Fixed axle of a one-sided hub motor wheel; 20,000 a year. Heights run from the tyre's mid-plane toward the chassis.

- Load: 250 N at height 0, tripled at door sills; 6 N m of motor torque.
- Ball bearings: bore 12 from -33 to -25; bore 20 from 28.5 to 40.5, held by a circlip.
- Lip seal for a 20 mm shaft, from 42.2 to 49.2, fitted from the chassis end.
- Motor core: bore 17, from -22 to 8, pressed on from the far end; key 5 x 5 x 25 at 0°.
- Chassis: washer seat at 52, plate face at 55; M14 x 1.5 nut at 60 N m; flats 12 apart, facing 0° and 180°, to 80.
- A 6.8 mm lead sheath enters at the chassis end and turns out at 0°, centred at 18.8.
- Four 0.6 mm wires run at 90° from the far end, under bearing and core, to 17.
- A sensor carrier sits on the end at -34.5, with an M3 screw and a flat 5 from the axis at 0°.

The plate's face is the critical place. The nut pulls with about 21 kN on a thread core of 78 mm², or 275 MPa, and a sill adds 750 x 55 / 157 = 263 MPa. Tempered 42CrMo4 carries that. The axle is turned from both ends, milled, hardened under the seal and ground on its seats.

A 24 mm collar between core and bearing gives both a shoulder. It also has room for a 13 x 7.5 mm window, where the sheath leaves its 7 mm bore.

The core first slides over 7 mm of 16.95 mm diameter and finds the key there. Only then does the 17.02 mm seat bite.

Beyond the seal's track the shaft tapers to 17.7 mm, so the lip rides up without a cut. The end of that taper is the washer's shoulder.

The wires lie in a 3 mm channel with its floor 3.2 mm off the axis, which leaves 1.7 mm of steel beside the M3 thread.

The model, in build123d:

```python
"""Axle."""

import math
from build123d import *

LEAD_IN = 0.4  # chamfer on the far end and on the start of the core's guide
TYRE_W = 64
SCREW_D = 3
HUB_H = 17.5
LAND_T = 1.7
M3_DRILL = 2.5
TAP_DEPTH = 7
DRILL_DEPTH = 9
SHEETS = 60
SHEET_T = 0.5
CORE_L = SHEETS * SHEET_T  # the bonded stack is gauged to this height within 0.3, with a sheet more or less if need be
CORE_END = 8  # the face that the leads come to
CORE_START = CORE_END - CORE_L
DOME_BEARING = dict(bore=12, outside=28, width=8, inner_ring=17.1)  # 6001-2RS
STUB_BEARING = dict(bore=20, outside=42, width=12, inner_ring=27)  # 6004-2RS C3
FIT = 0.01  # press or slide on a bearing ring
SEAL_DEPTH = 7.3
AXLE_CLIP = dict(groove=19, slot=1.3, t=1.2, lug=4, back=2.6, hole=2, gap=3.6)  # DIN 471 20 x 1.2
HUB_END = TYRE_W / 2 + HUB_H
SEAL_START = HUB_END - SEAL_DEPTH
STUB_BEARING_END = SEAL_START - LAND_T
COLLAR_END = STUB_BEARING_END - STUB_BEARING["width"]
SEAT_START = CORE_START - 3  # keeps the highest stack, with the 1.2 insulator on its end, 1.5 from the far bearing
DOME_BEARING_END = SEAT_START - DOME_BEARING["width"]
STUB_D = 14
STUB_L = 28
STUB_FLATS = 12
STUB_CHAMFER = 1
STUB_FILLET = 0.4
RAMP_D, RAMP_L = 17.7, 2.5  # DIN 3760 lead-in for the seal; its end is the ring shoulder that the nut clamps against
SHOULDER = HUB_END + RAMP_L
STUB_END = SHOULDER + STUB_L
COLLAR_D, SEAT_D, SEAT_PRESS = 24, 17, 0.02
GUIDE_L, GUIDE_PLAY, SEAT_LEAD_IN = 7, 0.05, 0.5  # the core slides on this far, and over the key, before its fit bites
NOSE_L, NOSE_FLAT = 1.5, 5  # the end that carries the sensor disc
AXLE_START = DOME_BEARING_END - NOSE_L
RELIEF_W, RELIEF_DEPTH = 1, 0.25
CABLE_BORE, CABLE_BORE_END, CABLE_MOUTH = 7, 18, 0.5
WINDOW_W, WINDOW_L, WINDOW_AT = 7.5, 13, 21  # in the collar: the sheath bends out of the bore here, clear of every edge
CHANNEL_W, CHANNEL_STEPS = 3, ((7, 17), (3.2, 12))  # for the encoder's link, the four wires: each step's floor, and the centre of its round end
KEY_W = 5
KEY_L = 25
KEY_DEPTH = 3
KEY_PLAY = 0.02
KEY_AT = SEAT_START + 1.5 + KEY_L / 2


def outline(*corners):
    """A flat face through corners (x, y), or (x, y, radius) where they are rounded."""
    with BuildSketch() as face:
        with BuildLine():
            Polyline(*[corner[:2] for corner in corners], close=True)
        make_face()
        for x, y, radius in (corner for corner in corners if len(corner) == 3):
            fillet(face.vertices().sort_by_distance((x, y, 0))[0], radius)
    return face.sketch


def section(*corners):
    """Half of a round piece's section, through corners (radius, z)."""
    return Plane.XZ * outline(*corners)


def drafted(depth, degrees):
    return depth * math.tan(math.radians(degrees))


def tapped_m3():
    """A blind M3 hole from z = 0 down, with the drill's point."""
    r, core = SCREW_D / 2, M3_DRILL / 2
    with BuildPart() as hole:
        revolve(section((0, 0), (r, 0), (r, -TAP_DEPTH), (core, -TAP_DEPTH), (core, -DRILL_DEPTH), (0, -DRILL_DEPTH - drafted(core, 20))), Axis.Z)
    return hole.part


def axle_section():
    nose, guide, seat, journal = (DOME_BEARING["bore"] + FIT) / 2, (SEAT_D - GUIDE_PLAY) / 2, (SEAT_D + SEAT_PRESS) / 2, (STUB_BEARING["bore"] - FIT) / 2
    groove, groove_end = AXLE_CLIP["groove"] / 2, STUB_BEARING_END + AXLE_CLIP["slot"]
    dome_side = [(nose - LEAD_IN, AXLE_START), (nose, AXLE_START + LEAD_IN), (nose, SEAT_START - RELIEF_W), (nose - RELIEF_DEPTH, SEAT_START - RELIEF_W),
                 (nose - RELIEF_DEPTH, SEAT_START), (guide - LEAD_IN, SEAT_START), (guide, SEAT_START + LEAD_IN), (guide, SEAT_START + GUIDE_L),
                 (seat, SEAT_START + GUIDE_L + SEAT_LEAD_IN), (seat, CORE_END - RELIEF_W), (seat - RELIEF_DEPTH, CORE_END - RELIEF_W), (seat - RELIEF_DEPTH, CORE_END),
                 (COLLAR_D / 2, CORE_END)]
    stub_side = [(COLLAR_D / 2, COLLAR_END), (journal - RELIEF_DEPTH, COLLAR_END), (journal - RELIEF_DEPTH, COLLAR_END + RELIEF_W), (journal, COLLAR_END + RELIEF_W),
                 (journal, STUB_BEARING_END), (groove, STUB_BEARING_END), (groove, groove_end), (journal, groove_end), (journal, HUB_END), (RAMP_D / 2, SHOULDER),
                 (STUB_D / 2, SHOULDER, STUB_FILLET), (STUB_D / 2, STUB_END - STUB_CHAMFER), (STUB_D / 2 - STUB_CHAMFER, STUB_END)]
    bore = [(CABLE_BORE / 2 + CABLE_MOUTH, STUB_END), (CABLE_BORE / 2, STUB_END - CABLE_MOUTH), (CABLE_BORE / 2, CABLE_BORE_END), (0, CABLE_BORE_END - drafted(CABLE_BORE / 2, 20))]
    return section((0, AXLE_START), *dome_side, *stub_side, *bore)


hole = tapped_m3()
with BuildPart() as axle:
    revolve(axle_section(), Axis.Z)
    with BuildSketch(Plane.XY.offset(SHOULDER)):  # flats of the stub
        Circle(STUB_D)
        Rectangle(STUB_FLATS, 3 * STUB_D, mode=Mode.SUBTRACT)
    extrude(amount=STUB_L, mode=Mode.SUBTRACT)
    with BuildSketch(Plane.YZ):  # window for the leads
        with Locations((0, WINDOW_AT)):
            SlotOverall(WINDOW_L, WINDOW_W, rotation=90)
    extrude(amount=COLLAR_D, mode=Mode.SUBTRACT)
    with BuildSketch(Plane.YZ.offset(SEAT_D / 2 - KEY_DEPTH)):  # keyway
        with Locations((0, KEY_AT)):
            SlotOverall(KEY_L + KEY_PLAY, KEY_W + KEY_PLAY, rotation=90)
    extrude(amount=KEY_W, mode=Mode.SUBTRACT)
    for floor, end in CHANNEL_STEPS:  # channel for the encoder's link
        with BuildSketch(Plane.XZ.offset(-floor)):
            SlotCenterPoint((0, AXLE_START), (0, end), CHANNEL_W)
        extrude(amount=-COLLAR_D, mode=Mode.SUBTRACT)
    with Locations((NOSE_FLAT, 0, AXLE_START)):  # flat that clocks the sensor disc
        Box(SEAT_D, SEAT_D, NOSE_L, align=(Align.MIN, Align.CENTER, Align.MIN), mode=Mode.SUBTRACT)
    with Locations(Location((0, 0, AXLE_START), (180, 0, 0))):
        add(hole, mode=Mode.SUBTRACT)

result = axle.part
```
